This piece closes the gear of a robot wrist's bend axis and carries the gear's input shaft. Distances run outward along the axis from the wrist's middle.

It sits in a Ø60 pocket whose mouth is at 56 mm. At the pocket's bottom lies the fixed gear ring, outer face at 47.9 mm, with twelve M3 holes on Ø54 that run on into threads behind. Inside the ring a flexible Ø43 rim ends flush with that face and moves. The input plug's hub, Ø18.8, turns and reaches 52.5 mm.

The shaft is Ø8 with a collar whose outer face is at 53.5 mm, and runs in two sealed 8 × 16 × 5 ball bearings at up to 4,000 rpm. A Ø49 belt pulley begins at 65.5 mm. The belt pulls sideways with 36 N at 72 mm. Grease inside, dust outside. 400 a year.

There are only 17.6 mm between gear ring and pulley, so one piece must clamp the ring, clear the moving parts and hold both bearings. I turn it from 6061-T6 bar.

- **Flange:** 59.97 mm in the Ø60 pocket, from the ring to the pocket's mouth. Twelve 3.4 mm holes let the screws clamp cover and ring together.
- **Inside:** a Ø44 recess, 1 mm deep, frees the flexible rim. A Ø20 bore leaves 0.6 mm round the hub.
- **Snout:** Ø26, ending at 64.5 mm, 1 mm short of the pulley. Two 15.99 mm seats hold the bearings on either side of a 1 mm shoulder.

The bearings' middles are only 6 mm apart, so the belt's overhang matters. The outer one carries 36 × 16 / 6 = 96 N, still small beside its 1.25 kN rating.

The part in FreeCAD (millimetres):

```python
"""Bend input cover."""

import math

import FreeCAD as App
import Part
from FreeCAD import Vector

FIT = 0.03  # a pilot is this much under its bore
TIGHT = 0.02  # a bearing's seat is this much over its size on a shaft, or under it in a housing; half that for the smallest, twice for most thin rings
CLEAR = {3: 3.4, 4: 4.5, 5: 5.5, 6: 6.6, 8: 9, 10: 11, 12: 13.5, 16: 18}


def around(circle, count, z=0, start=0):
    angles = [math.radians(start + 360 * k / count) for k in range(count)]
    return [Vector(circle / 2 * math.cos(a), circle / 2 * math.sin(a), z) for a in angles]


CUP = {
    14: (50, 6, 44, 6, 28.5, 35.56, 23, 11, 17, 6, 4, 14.6, 6),
    17: (60, 6.5, 54, 12, 32.5, 43.18, 27.2, 10, 19, 6, 4.6, 18.8, 8),
    20: (70, 7.5, 62, 12, 33.5, 50.8, 32, 16, 24, 8, 4.7, 20.9, 9),
}
CUP_DEPTH = {size: c[4] - c[1] - c[10] for size, c in CUP.items()}  # spline's seat to the output face
PULLEY_Y = 64.5
TRUNNION_FACE = 56
BEND_FACE = 20
BEND_SPLINE_Y = BEND_FACE + CUP_DEPTH[17]
SMALL_BEARING = (8, 16, 5)  # 688


def spun(points, edge):
    """The solid of revolution of (radius, z) points, with its square outside corners chamfered."""
    points = [Vector(r, z, 0) for r, z in points]
    outline = []
    # the points run anticlockwise, so an outside corner turns left
    for a, b, c in zip(points[-1:] + points[:-1], points, points[1:] + points[:1]):
        u, v = a - b, c - b
        if v.cross(u).z > 0:
            size = min(edge, u.Length * 0.4, v.Length * 0.4)
            outline += [b + w * (size / w.Length) for w in (u, v)]
        else:
            outline.append(b)
    profile = [Vector(p.x, 0, p.y) for p in outline]
    face = Part.Face(Part.makePolygon(profile + profile[:1]))
    return face.revolve(Vector(0, 0, 0), Vector(0, 0, 1), 360)


def stepped(outside, inside, edge):
    """A turned piece from its steps (diameter, z from, z to), outside and inside, each in rising order."""
    points = [(d / 2, z) for d, *ends in outside for z in ends]
    bore = [(d / 2, z) for d, *ends in inside for z in ends]
    return spun(points + bore[::-1], edge)


BEND_BEARINGS = (PULLEY_Y - 11, PULLEY_Y - 5)


def bearing_bore(first, second):
    """Seats for two 688 bearings on both sides of a shoulder."""
    _, d, width = SMALL_BEARING
    return [(d - TIGHT / 2, first, first + width), (13, first + width, second), (d - TIGHT / 2, second, second + width)]


start = BEND_SPLINE_Y + CUP[17][1]
cover = stepped(
    [(CUP[17][0] - FIT, start, TRUNNION_FACE), (26, TRUNNION_FACE, PULLEY_Y)],
    [(44, start, start + 1), (20, start + 1, BEND_BEARINGS[0])] + bearing_bore(*BEND_BEARINGS),
    0.3,
)
holes = [
    Part.makeCylinder(CLEAR[3] / 2, TRUNNION_FACE - start + 2, p)
    for p in around(CUP[17][2], CUP[17][3], start - 1)
]

result = cover.cut(holes)
Part.show(result)
```
